- Winds the line that bends a robot thumb.
- Sits on a micro servo: 0.15 N m rated, 0.30 stalled, 270° of travel. Datum: the servo's top face.
- The output spline has 20 teeth, 4.8 mm across the tips and 4.3 at the roots, and ends 3.4 above the datum. An M2 thread runs down its middle.
- Line: braided polyethylene, 0.6 thick. 11.4 mm closes the thumb, at 21 N. It leaves the spool 2.8 above the datum and slants about 10° toward the servo, to a guide hole 33 from the shaft and 2.8 below the datum.
- The line's knot is 1.5 high, and should see no more than 20 N when the servo stalls.
- Room: radius 7, inside a ring on the cover that keeps a slack line on the spool, and 8.3 above the datum to the cover, with screw head and knot included.
- Pupils tie the line and fit the spool. 5,000 a year.

Rated torque allows a radius of 150 / 21 = 7.1 mm, but the ring allows less. The flanges reach 1.2 mm past the line, and a gap of 0.3 mm, half the line, keeps it from slipping out: 7 - 1.2 - 0.3 = 5.5 mm. I wind the line there, which asks 0.12 N m and 119° of turn, and leaves 2.8 mm of wall round the spline.

Stalled, the line pulls 300 / 5.5 = 55 N, too much for the knot. Two dead turns ease it: at a friction of 0.1, 55 x e^(-0.1 x 4π) leaves about 16 N. The groove is 2 mm wide, so three turns lie side by side. The flanges stand 1.5 mm above its floor. The line's slant draws it against the flange on the servo's side, whose edge bends it about 5° and bears some 2 N. A sharp edge there could wear the braid, so I round it by 0.3 mm, half the line. That leaves 0.85 mm of the rim at its full radius, which keeps the gap to the ring.

The line comes up through a 1 mm hole in the outer flange and is knotted on top, where pupils can reach it. The spool is 4.8 mm high, which leaves room for knot and screw head under the cover.

Injection-moulded acetal forms the fine teeth cleanly. At stall they bear 132 N on about 13 mm², 10 MPa. A chamfer leads the spline in.

The model, in CadQuery:

```python
"""Thumb spool. z runs up the servo's shaft from the back of the servo's ears, 10.3 below the brief's datum."""

import math
import cadquery as cq

LINE_D = 0.6
SPLINE_D, SPLINE_ROOT, SPLINE_TEETH, SPLINE_TOP = 4.8, 4.3, 20, 13.7  # the micro servo's 20-tooth spline
THUMB_SPOOL = 5.5  # radius of the line
SPOOL_RIM, SPOOL_Z, GROOVE_W, GROOVE_FLARE = 1.2, (10.7, 15.5), 2, 0.3
KNOT_HOLE = 1
KNOT_HOLE_IN = 0.2
EDGE_R = 0.3  # of the servo-side flange's edge, over which the slanting line bends


def polar(r, degrees):
    return r * math.cos(math.radians(degrees)), r * math.sin(math.radians(degrees))


def spline(more=0.0):
    return [polar((SPLINE_ROOT if k % 2 else SPLINE_D) / 2 + more, k * 180 / SPLINE_TEETH) for k in range(2 * SPLINE_TEETH)]


def knot_hole(size):
    """The line comes up from the groove through this hole in the outer flange, and is knotted on top."""
    return cq.Workplane("XY", origin=(size - KNOT_HOLE_IN, 0, sum(SPOOL_Z) / 2)).circle(KNOT_HOLE / 2).extrude(4)


size = THUMB_SPOOL

(low, high), drum, rim = SPOOL_Z, size - LINE_D / 2, size + SPOOL_RIM
under, over = (low + high - GROOVE_W) / 2, (low + high + GROOVE_W) / 2

part = (
    cq.Workplane("XZ")
    .polyline([(1.15, low), (rim, low), (rim, under - GROOVE_FLARE), (drum, under), (drum, over), (rim, over + GROOVE_FLARE), (rim, high - 0.3),
               (rim - 0.3, high), (1.15, high)])
    .close()
    .revolve(360, (0, 0), (0, 1))
    .edges(cq.selectors.NearestToPointSelector((0, 0, under - GROOVE_FLARE)))
    .fillet(EDGE_R)
)

socket = cq.Workplane("XY", origin=(0, 0, low)).polyline(spline(0.02)).close().extrude(SPLINE_TOP - low)
lead_in = cq.Solid.makeCone(SPLINE_ROOT / 2 + 0.4, SPLINE_ROOT / 2, 0.4, cq.Vector(0, 0, low))

result = part.cut(socket).cut(cq.Workplane(obj=lead_in)).cut(knot_hole(size))
```
